- Runs front to back in a pickup's bed and joins two posts to two hitch rails. 2,000 a year.
- Datum: middle of the length, and the underside.
- Saddles for the rails are welded to its ends, at ±240.05 mm. Each rail's centre is 39.35 mm further out, and its top is 66 mm up; the beam must stay below that.
- Posts with 22.2 mm shanks rise through it at ±165.1 mm. Round each sits a welded sleeve, 41.275 mm across, put in from below and stopping under the top.
- A 12.7 mm pin crosses each post, 31.75 mm up.
- Hitch pins cross the ends lengthwise. They come as low as 44.7 mm up and need 17 mm free in from each end.
- Worst load at one end: 12.9 kN down at the rail's centre, and 6.7 kN outward at the rail's top.
- Wet, salty; must drain.

This is an overhanging beam with its ends cut away, so the cut decides its strength. I use S355 square tube, 63.5 x 6.35 mm, which stays 2.5 mm below the rail's top and welds well.

Each end is notched 25.4 mm long and 19 mm deep, which leaves 44.5 mm under the hitch pins. Where the notch's floor starts to curve up, the moment is 12.9 kN x 57 mm plus 6.7 kN x 50 mm, or 1.07 kN·m. On about 5,700 mm³ that is 190 MPa. A sharp corner would multiply it, so the root has a radius of 8 mm. Even so, its skin is likely to yield at the worst load, which a test must settle.

The top has 23 mm holes for the posts. The underside has 41.6 mm holes, so that the sleeves slide in. Holes of 13.5 mm for the cross pins go through both sides, and are drilled after welding, in line with the sleeves. The lower corners of the ends are left unwelded to drain.

The model, in OpenSCAD:

```openscad
// Beam. The origin is at the middle of its length, width and height, so the underside is at z = -31.75.

$fn = 96;

TUBE = 63.5;
WALL = 6.35;
TUBE_R = 9.5;
PUCK_X = 330.2;
RAIL_PITCH = 558.8;
PLATE = 6.35;
SADDLE_GAP = 66;  // the bends just clear the rail's corners, and centre it
SADDLE_W = SADDLE_GAP + 2 * PLATE;
BEAM_L = RAIL_PITCH - SADDLE_W;
NOTCH_L = 25.4;
NOTCH_H = 19;
NOTCH_R = 8;  // root radius against fatigue cracks
POST_HOLE = 23;  // for the post's shank
RELEASE_HOLE = 13.5;  // for the 1/2 in release pin
SLEEVE_D = 41.275;
SLEEVE_HOLE = SLEEVE_D + 0.3;

eps = 0.01;

module rounded_rect(size, r) {
    offset(r = r)
        square([size[0] - 2 * r, size[1] - 2 * r], center = true);
}

module square_tube(length) {
    bore = TUBE - 2 * WALL;
    rotate([90, 0, 90])
        linear_extrude(length, center = true)
            difference() {
                rounded_rect([TUBE, TUBE], TUBE_R);
                rounded_rect([bore, bore], TUBE_R - WALL);
            }
}

module notch() {
    rotate([90, 0, 0])
        linear_extrude(TUBE + 2 * eps, center = true)
            rounded_rect([2 * NOTCH_L, 2 * NOTCH_H], NOTCH_R);
}

module beam() {
    difference() {
        square_tube(BEAM_L);

        for (x = [-BEAM_L / 2, BEAM_L / 2])
            translate([x, 0, TUBE / 2])
                notch();

        for (x = [-PUCK_X / 2, PUCK_X / 2])
            translate([x, 0, 0]) {
                cylinder(h = TUBE + 2 * eps, d = POST_HOLE, center = true);

                rotate([90, 0, 0])
                    cylinder(h = TUBE + 2 * eps, d = RELEASE_HOLE, center = true);

                translate([0, 0, -TUBE / 2 - eps])
                    cylinder(h = WALL + 2 * eps, d = SLEEVE_HOLE);
            }
    }
}

beam();
```
